This cover closes one side of a robot's shoulder against coolant and continues the column's domed skin, which stands 106 mm from the middle plane at the bottom and 130 mm at the arm's axis. From that axis the opening's corners are at x, z = (-89, -154), (28, -154), (28, -86), (62, -24), (62, 62), (-55, 62) and (-89, -58), with radii of 16, 16, 80, 90, 61, 66 and 220 mm, and a ledge as cast lies 6.5 mm below the skin. Bosses with M4 threads at (11, 47), (-72, -103) and (7, -111) end 119, 100 and 96 mm from the middle plane, screw heads near the axis reach 123 mm, and 300 covers are needed a year.

The cover is a domed shell that must match a cast neighbour, so I sand cast it in the same A356 and paint it.

The 6.5 mm above the ledge are split into a 3.5 mm wall and a 3 mm gap for a foam gasket. The gap is that wide because both of its faces stay as cast. The wall's inside crowns at 126.5 mm, but the screw heads reach 123 as far as 36 mm from the axis, and over the lowest of them the cast inside falls to 123.8. The 0.8 mm left would be too little under a face that stays as cast and can scatter by 1 mm: a head could hold the pads off their bosses. So the inside is also milled to 124 mm from the middle plane, 76 mm across about the arm's axis, in the same set-up as the pads. That leaves 1 mm over the heads and about 2.8 mm of wall at the thinnest place.

Three 12 mm bosses inside end in milled pads that sit metal to metal on the column's bosses. They set the gasket's squeeze, however hard the screws are turned. Each screw has 5 mm of metal under its head, and the head sinks into a 9 mm recess. The screws stand inside the gasket's line, which leaves them unsealed: coolant could creep under a head, down the 4.5 mm hole and out across the pad into the shoulder. So I fit the three pads with anaerobic flange sealant. It cures only on bare metal, so the pads stay free of paint, and it is renewed whenever the cover has been off.

The cast edge is drafted and scatters, so the outline is milled all round. It leaves an even seam of 1.6 mm to the opening.

CAD program (build123d, mm):

```python
"""Far shoulder cover, outside toward +y. The middle plane is y = 0, and the arm's axis runs along y at x = 25, z = 400."""

import math
from collections import namedtuple
from functools import cache
from build123d import *

COLUMN_ROWS = [
    (219, 105, -105, 105, 57, 47, 47, 11.5, 17.5, 3.5),
    (233, 105, -105, 105, 57, 47, 47, 11.5, 17.5, 3.5),
    (252, 106, -104, 89, 56, 42, 34, 11, 17, 3),
    (278, 110, -101, 76, 56, 33, 19, 8, 14, 2),
    (306, 116, -95, 70, 58, 26, 11, 4, 11, 1.5),
    (336, 122, -85, 84, 62, 18, 13, 3, 8, 1),
    (368, 128, -73, 100, 67, 13, 13, 2, 6, 1),
    (396, 130, -66, 105, 69, 13, 13, 2, 5, 1),
]
BLEND = 4  # how far a corner's blend runs into each facet
DRAFT = 1.5
STOCK = 2  # left on cast faces that are machined
CLEAR = {3: 3.4, 4: 4.5, 5: 5.5, 6: 6.6, 8: 9, 10: 11, 12: 13.5}
SHOULDER_COVER = [(-64, 246, 16), (53, 246, 16), (53, 314, 80), (87, 376, 90), (87, 462, 61), (-30, 462, 66), (-64, 342, 220)]
SHOULDER_SCREWS = [(36, 447, 124), (-47, 297, 105), (32, 289, 101)]  # x, z and the head's seat
SHOULDER_PAD = 5  # metal under a screw's head; the pads stay bare, and are fitted with anaerobic flange sealant
SHOULDER_SEAM = 1.6
COVER_WALL = 3.5
A2_AT = (25, 400)  # the arm's axis
HEAD_ROOM = (76, 124)  # milled inside, over the screw heads round that axis: diameter, distance from the middle plane
Cut = namedtuple("Cut", "kind note side top floor points d other")


def spot(side, level, point=(0, 0)):
    k = "XYZ".index(side[-1])
    return Vector(*point[:k], level, *point[k:2])


def sign(side):
    return -1 if side[0] == "-" else 1


def y_side(hand):
    return "+Y" if hand > 0 else "-Y"


def polar(r, angle, centre=(0, 0)):
    return centre[0] + r * math.cos(math.radians(angle)), centre[1] + r * math.sin(math.radians(angle))


def outline(corners, side="Z", level=0):
    """A face through corners (u, v) or (u, v, radius)."""
    points, turns = [spot(side, level, c) for c in corners], []
    for k, corner in enumerate(corners):
        p, r = points[k], corner[2] if len(corner) > 2 else 0
        a, b = (points[k - 1] - p).normalized(), (points[(k + 1) % len(points)] - p).normalized()
        half = math.acos(max(-1, a.dot(b))) / 2
        turns.append([p + a * (r / math.tan(half)), p + (a + b).normalized() * (r / math.sin(half) - r), p + b * (r / math.tan(half))] if r else [p])
    edges = []
    for turn, following in zip(turns, turns[1:] + turns[:1]):
        if len(turn) == 3:
            edges.append(Edge.make_three_point_arc(*turn))
        if (following[0] - turn[-1]).length > 1e-6:
            edges.append(Edge.make_line(turn[-1], following[0]))
    return Face(Wire(edges))


def shrunk(corners, by):
    """An anticlockwise outline moved inward."""
    points, out = [Vector(*c[:2]) for c in corners], []
    for k, corner in enumerate(corners):
        a, b = (points[k] - points[k - 1]).normalized(), (points[(k + 1) % len(points)] - points[k]).normalized()
        p = points[k] + Vector(-a.Y - b.Y, a.X + b.X) * (by / (1 + a.dot(b)))
        out.append((p.X, p.Y, corner[2] - math.copysign(1, a.cross(b).Z) * by))
    return out


def prism(axis, corners, a, b):
    return Solid.extrude(outline(corners, axis, a), spot(axis, b - a))


def rod(axis, centre, d, a, b):
    return Solid.make_cylinder(d / 2, abs(b - a), Plane(spot(axis, min(a, b), centre), z_dir=spot(axis, 1)))


def boss(axis, centre, d, root, tip):
    """A drafted round boss, d across at its tip."""
    high = abs(tip - root)
    return Solid.make_cone(d / 2 + high * math.tan(math.radians(DRAFT)), d / 2, high, Plane(spot(axis, root, centre), z_dir=spot(axis, tip - root)))


def tapered(axis, *levels):
    """A ruled loft through (level, corners)."""
    return Solid.make_loft([outline(corners, axis, level).outer_wire() for level, corners in levels], ruled=True)


def trimmed(note, side, top, floor, corners):
    return Cut("trim", note, side, top, floor, corners, 0, 0)


def drilled(note, side, top, floor, points, d):
    return Cut("drill", note, side, top, floor, points, d, 0)


def sunk(note, side, top, floor, points, d):
    return Cut("sink", note, side, top, floor, points, d, 0)


def removed(cut):
    """The solids that a machined feature takes away."""
    kind, _, side, top, floor, points, d, other = cut
    if kind == "pocket" and other:
        room = prism(side, points, top, floor)
        return [room.fillet(other, room.faces().sort_by(Axis((0, 0, 0), spot(side, sign(side))))[0].edges())]
    if kind == "trim":
        return [prism(side, shrunk(points, -3 * STOCK), top, floor) - prism(side, points, top, floor)]
    if kind in ("face", "pocket"):
        return [prism(side, points, top, floor)]
    if kind == "steps":
        return [prism("Z", [*points, (points[-1][0], top), (points[0][0], top)], *other)]
    if kind == "spigot":
        return [rod(side, points[0], other, top, floor) - rod(side, points[0], d, top, floor)]
    if kind == "groove":
        r, start, end = other
        at = lambda radius, angle, centre=points[0]: spot(side, top, polar(radius, angle, centre))
        arcs = [[at(r + way * d / 2, a) for a in (start, (start + end) / 2, end)] for way in (1, -1)]
        arcs += [[at(r + d / 2, a), at(d / 2, a + turn, polar(r, a, points[0])), at(r - d / 2, a)] for a, turn in ((start, -90), (end, 90))]
        return [Solid.extrude(Face(Wire([Edge.make_three_point_arc(*arcs[k]) for k in (0, 3, 1, 2)])), spot(side, floor - top))]
    if kind in ("tap", "ream"):
        core, further = (d - other, 2 * other) if kind == "tap" else (d - 0.2, 1)
        return [rod(side, p, d, top, floor) + rod(side, p, core, floor, floor - sign(side) * further) for p in points]
    if kind in ("notch", "cone"):
        return [rod(side, p, d, top, top + sign(side)) + Solid.make_cone(d / 2, 0, abs(top - floor), Plane(spot(side, top, p), z_dir=spot(side, -sign(side)))) for p in points]
    if kind == "bore":
        mouth = Solid.make_cone(d / 2 + 0.5, d / 2, 0.5, Plane(spot(side, top, points[0]), z_dir=spot(side, -sign(side))))
        return [rod(side, points[0], d, top, floor) + mouth]
    return [rod(side, p, d, top, floor) for p in points]


def machine(cuts):
    """Takes the features off the part that is being built."""
    add([solid for cut in cuts for solid in removed(cut)], mode=Mode.SUBTRACT)


def quarter(half, high, across, up, crown, side, bulge):
    """Bezier spans of a quarter section, from the parting round to the middle of the side."""
    top, flank = Vector(half - across, high - crown), Vector(half - side, high - up)
    out = Vector(top.Y - flank.Y, flank.X - top.X).normalized()
    lean = min(top.X / 2 * math.tan(math.radians(1.2)), crown / 2)
    facets = [(Vector(0, high), Vector(top.X / 2, high - lean), top), (top, (top + flank) / 2 + out * 2 * bulge, flank), (flank, Vector(half, flank.Y / 2), Vector(half, 0))]
    spans = []
    for k, (a, b, c) in enumerate(facets):
        trim = BLEND / ((c - a).length + 2.5 * BLEND)
        s, t = trim * (k > 0), 1 - trim * (k < 2)
        span = [a * (1 - u) * (1 - v) + b * (u + v - 2 * u * v) + c * u * v for u, v in ((s, s), (s, t), (t, t))]
        if spans:
            before, last = spans[-1][-2:]
            reach = (span[0] - last).length / 3
            spans.append([last, last + (last - before).normalized() * reach, span[0] + (span[0] - span[1]).normalized() * reach, span[0]])
        spans.append(span)
    return spans


def half_section(row, way):
    """The edges of a row's high (1) or low (-1) half."""
    x, half, low, high, across, at_low, at_high, *crowns = row
    mid = (low + at_low + high - at_high) / 2
    spans = quarter(half, high - mid if way > 0 else mid - low, across, at_high if way > 0 else at_low, *crowns)
    runs = [(-way, span[::-1]) for span in spans[::-1]] + [(way, span) for span in spans]
    return [Edge.make_bezier(*[(x, hand * p.X, mid + way * p.Y) for p in span]) for hand, span in runs]


def even(rows, level):
    """Rows at even steps, on curves through the given ones that never overshoot; level: the ends that run out parallel."""
    steps = [math.hypot(b[0] - a[0], max(abs(v - u) for u, v in zip(a[1:4], b[1:4]))) for a, b in zip(rows, rows[1:])]
    rates = [[(v - u) / h for u, v in zip(a, b)] for a, b, h in zip(rows, rows[1:], steps)]
    first, last = ([1] + [0] * 9 if flat else rate for flat, rate in zip(level, (rates[0], rates[-1])))
    slopes = [first, *([2 * p * q / (p + q) if p * q > 0 else 0 for p, q in zip(a, b)] for a, b in zip(rates, rates[1:])), last]
    out, count = [], min(max(round(sum(steps) / 8), 6), 6 * len(steps), 50)
    for i in range(count):
        s, k = i * sum(steps) / (count - 1), 0
        while k < len(steps) - 1 and s > steps[k]:
            s, k = s - steps[k], k + 1
        t, h = s / steps[k], steps[k]
        out.append([(1 + 2 * t) * (1 - t) ** 2 * a + t * (1 - t) ** 2 * h * p + t * t * (3 - 2 * t) * b + t * t * (t - 1) * h * q
                    for a, b, p, q in zip(rows[k], rows[k + 1], slopes[k], slopes[k + 1])])
    return out


def inset(rows, wall):
    """The rows of the room that a wall leaves."""
    out = []
    for k, (x, half, low, high, across, at_low, at_high, *crowns) in enumerate(rows):
        a, b = rows[max(k - 1, 0)], rows[min(k + 1, len(rows) - 1)]
        steep = [wall * math.hypot(1, (b[i] - a[i]) / (b[0] - a[0]) * (0 < k < len(rows) - 1)) for i in (1, 2, 3)]
        slant = math.atan2((at_low + at_high) / 2, across)
        less = [wall * (1 - math.tan(t / 2)) for t in (slant, math.pi / 2 - slant, math.pi / 2 - slant)]
        bevels = [max(v - d, 0.7 * v) for v, d in zip((across, at_low, at_high), less)]
        out.append((x, half - steep[0], low + steep[1], high - steep[2], *bevels, *(c * (1 - wall / half) for c in crowns)))
    return out


def body(rows, wall=0, round_ends=(False, False), at=Plane.XY):
    """A smooth solid along X through the rows, or the room inside its wall. A round end is its last section turned about Y."""
    rows = even(inset(rows, wall), round_ends)
    solid = Solid.make_loft([Wire(half_section(r, 1) + half_section(r, -1)) for r in rows])
    faces = list(solid.faces())
    for row, way, is_round in zip((rows[0], rows[-1]), (-1, 1), round_ends):
        if is_round:
            faces = [f for f in faces if len(f.edges()) == 4 or abs(f.center().X - row[0]) > 0.01]
    for row, way, is_round in zip((rows[0], rows[-1]), (-1, 1), round_ends):
        if is_round:
            axis = Axis((row[0], 0, (row[2] + row[3]) / 2), (0, way, 0))
            faces += [Face.revolve(edge, 180, axis) for edge in half_section(row, 1)]
    return Solid(Shell(faces)).fix().transform_shape(at.reverse_transform)


UPRIGHT = Plane((0, 0, 0), x_dir=(0, 0, 1), z_dir=(1, 0, 0))  # rows that rise along z, low and high along x


@cache
def column_skin(wall=0):
    return body(COLUMN_ROWS, wall, (False, True), UPRIGHT)


def shoulder_cover_edge(hand):
    """As cast, with stock for the outline."""
    return tapered("Y", (hand * 70, shrunk(SHOULDER_COVER, -1.1)), (hand * 135, shrunk(SHOULDER_COVER, 0.1)))


def shoulder_cover_outline(hand):
    return trimmed("Outline", y_side(-hand), hand * 82, hand * 130, shrunk(SHOULDER_COVER, SHOULDER_SEAM))


def shoulder_cover_room(hand):
    return column_skin(COVER_WALL) - [boss("Y", (x, z), 12, hand * 135, hand * (y - SHOULDER_PAD - STOCK)) for x, z, y in SHOULDER_SCREWS]


def shoulder_cover_cuts(hand):
    cuts = [sunk("Room for the A2 output screws", y_side(-hand), hand * 72, hand * HEAD_ROOM[1], [A2_AT], HEAD_ROOM[0])]
    for x, z, y in SHOULDER_SCREWS:
        pad = y - SHOULDER_PAD
        cuts += [sunk("Pad", y_side(-hand), hand * 72, hand * pad, [(x, z)], 14), drilled("Screw", y_side(-hand), hand * pad, hand * (y + 1), [(x, z)], CLEAR[4]),
                 sunk("Screw head", y_side(hand), hand * (y + 12), hand * y, [(x, z)], 9)]
    return cuts


@cache
def make_far_shoulder_cover():
    with BuildPart() as cover:
        add(shoulder_cover_edge(1) & column_skin())
        add(shoulder_cover_room(1), mode=Mode.SUBTRACT)
        machine([*shoulder_cover_cuts(1), shoulder_cover_outline(1)])
    return cover.part


result = make_far_shoulder_cover()
```
